A machine's tower is tied to the beds on both sides by short square tubes. Each tube needs an end that can be unbolted from the bed for transport.

With the tube's centreline as datum:

- the tube is 80 x 80 x 5 mm steel, and ends square to the bed's end plate;
- the end plate is 19 mm thick, with two M16 threads, 75 mm to either side at the same height;
- the fitter reaches the screws from the tube's side with a hex key;
- the frames are welded, so the threads may be half a millimetre out;
- when both carriages brake at once, one tie may be pulled with 4.7 kN;
- the floor is 145 mm below.

Four go into each machine, which makes 60 a year. The hall is damp.

A plate welded across the tube's end, with a hole on each side, does the job. It is laser-cut from 19.05 mm S235, drilled, and painted after welding.

At 200 x 110 mm it leaves 25 mm beyond each hole's centre and 15 mm above and below the tube for the weld. Its lower edge clears the floor by 90 mm. The holes are 17.5 mm for M16, so each screw has 0.75 mm of play to every side. That covers the frame's half millimetre. From the tube's face to a screw's centre is 35 mm; a 24 mm head leaves 23 mm between them for the key.

Each screw takes 2.35 kN. On the 35 mm lever that is 82 Nm, and over 110 x 19.05²/6 = 6,650 mm³ the plate sees 12 MPa. So it stays flat, and the joint stays closed.

The part in CadQuery (millimetres):

```python
"""Link plate."""

import cadquery as cq

T19 = 19.05
CLEAR = {3: 3.4, 4: 4.5, 5: 5.5, 6: 6.6, 8: 9, 10: 11, 12: 13.5, 16: 17.5}  # ISO 273 medium
LINK_BOLTS = (-75, 75)

t = T19
spots = [(y, 0) for y in LINK_BOLTS]
d = CLEAR[16]
radius = 8

result = (
    cq.Workplane("XY")
    .rect(200, 110)
    .extrude(t)
    .edges("|Z")
    .fillet(radius)
    .faces(">Z")
    .workplane(origin=(0, 0, t))
    .pushPoints(spots)
    .hole(d)
)
```
